- Leads hot R134a gas from a compressor to its condenser; design pressure 20.7 bar.
- Positions in mm from the middle of the cabinet's floor: x right, y rearward, z up.
- Condenser joint: mouth at (72, −163, 176), facing right, bore 6.47, 6 deep.
- Compressor stub: mouth at (70, −52, 100), facing right, bore 6.45; the tube enters by 6. Both joints are torch-brazed.
- The compressor stands on rubber and shakes at about 3,500 rpm, while the condenser is fixed.
- Room: stay inside x = 95. The compressor's side reaches x = 75.5. A drier lies below, behind y = −70 and up to z = 46; its pipe comes from the front and reaches up to z = 39. The condenser's own bends fill the space ahead of y = −159, up to z = 167.
- 2,000 machines a year, one in each.

A short pipe between a shaking compressor and a fixed condenser would work its brazed joints until one cracked. The tube's ends are 134 mm apart, so I make it about 278 mm long, of which 266 mm lies outside the joints and can flex.

It leaves the condenser to the right, runs back, drops 116 mm to z = 60, rises 40 mm and then turns in to the compressor. This U hangs in the free space behind the condenser and stays 17 mm above the drier's pipe. Apart from its ends the tube lies at x = 87, which leaves 4.8 mm to the limit at x = 95.

Copper brazes easily and bends cold. The tube is 6.35 × 0.7 mm, to suit both joints. At 20.7 bar its wall carries 2.07 × 4.95 / (2 × 0.7) = 7 MPa, which is little even for soft copper.

All six bends have a radius of 12.7 mm, so one bending die makes them. Straight ends enter each joint by 6 mm.

CAD program (FreeCAD, mm):

```python
"""Discharge tube."""

import math
import FreeCAD as App
import Part
from FreeCAD import Vector

SOCKET = 6  # depth of a brazed joint
CONDENSER_Y = -174
CONDENSER_Z = 106
TUBE_PITCH = 25.4
PASSES = 12
PIPE_D = 6.35
PIPE_WALL = 0.7
HAIRPIN_X = 72
PIPE_R = TUBE_PITCH / 2
TUBES = [((-1) ** k * TUBE_PITCH * math.cos(math.radians(30)) / 2, ((PASSES - 1) / 2 - k) * TUBE_PITCH / 2) for k in range(PASSES)]
POT_Y = 20
STUB_X = 70
STUB_Y = 72
DISCHARGE_Z = 100
PIPE_X = 87
INLET_TUBE = (CONDENSER_Y + TUBES[0][0], CONDENSER_Z + TUBES[0][1])
STUB_FRONT = POT_Y - STUB_Y
LOOP_YS = (-124, -88)
LOOP_Z = 60
DISCHARGE = [(HAIRPIN_X - SOCKET, *INLET_TUBE), (PIPE_X, *INLET_TUBE), (PIPE_X, LOOP_YS[0], INLET_TUBE[1]), (PIPE_X, LOOP_YS[0], LOOP_Z), (PIPE_X, LOOP_YS[1], LOOP_Z),
             (PIPE_X, LOOP_YS[1], DISCHARGE_Z), (PIPE_X, STUB_FRONT, DISCHARGE_Z), (STUB_X - SOCKET, STUB_FRONT, DISCHARGE_Z)]  # the loop takes up the compressor's shaking


def rounded(points, r):
    """The edges of a line through points, with a radius at each corner."""
    edges, last = [], points[0]
    for before, corner, after in zip(points, points[1:], points[2:]):
        u, v = (before - corner).normalize(), (after - corner).normalize()
        half = u.getAngle(v) / 2
        start, end = corner + u * (r / math.tan(half)), corner + v * (r / math.tan(half))
        middle = corner + (u + v).normalize() * (r / math.sin(half) - r)
        edges.append(Part.makeLine(last, start))
        edges.append(Part.Arc(start, middle, end).toShape())
        last = end
    return [*edges, Part.makeLine(last, points[-1])]


def tube(edges, d, wall):
    """A tube along a centre line."""
    path = Part.Wire(edges)
    start = edges[0].Vertexes[0].Point
    direction = edges[0].tangentAt(edges[0].FirstParameter)
    outside, bore = [path.makePipeShell([Part.Wire(Part.makeCircle(r, start, direction))], True, False)
                     for r in (d / 2, d / 2 - wall)]
    return outside.cut(bore)


def pipe_line(points, radius=PIPE_R):
    """A centre line through points of the cabinet, with its origin at the first."""
    return rounded([Vector(*p) - Vector(*points[0]) for p in points], radius)


result = tube(pipe_line(DISCHARGE), PIPE_D, PIPE_WALL)
Part.show(result)
```
